On the wrist joints of a welding robot, eight countersunk screws sit in a ring round each joint. They need a cover that keeps dust and spatter out of their heads and that a fitter can move aside without tools.

Measure from the joint's face. At three of the places a housing turns just beyond it and must not rub. The screws lie in a seat 72 mm in diameter that runs from 0.5 to 7 mm. Their countersinks are 5.9 mm wide, centred at 3.85, with the heads just under the surface. Beyond 7 mm the barrel steps up to 73 mm. Oil and grease are about. Each arm has four such places and we build 100 arms, so 400 a year.

An endless rubber band does this with no fastener: it is rolled onto the 73 mm barrel, the screws are turned, and it is rolled back. NBR stands the oil and grease.

I cut it from extruded sleeve, so one profile and a knife make all 400. The bore is 70.4 mm, which stretches by 2.3% on the 72 mm seat and grips without being hard to move.

At 6.7 mm wide it fills the seat from the barrel's step to 0.3 mm short of the joint's face, so it covers the heads fully and doesn't rub where a housing turns. The outside is 75 mm. The rubber stands over 1 mm proud of the barrel, so it also takes light knocks at the joint.

CAD program (CadQuery, mm):

```python
"""Wrist band. z = 0 is its edge at the barrel's step, 7 mm from the joint's face; z runs toward that face."""

import cadquery as cq

BAND_T, BAND_FREE = 1.5, 0.98  # the rubber band's free bore over its seat

d = 74  # housing
band = 7
collar_r = d / 2 - 1
band_bore_r = round(BAND_FREE * collar_r - 0.05, 1)

result = cq.Workplane("XY").circle(collar_r + BAND_T).circle(band_bore_r).extrude(band - 0.3)
```
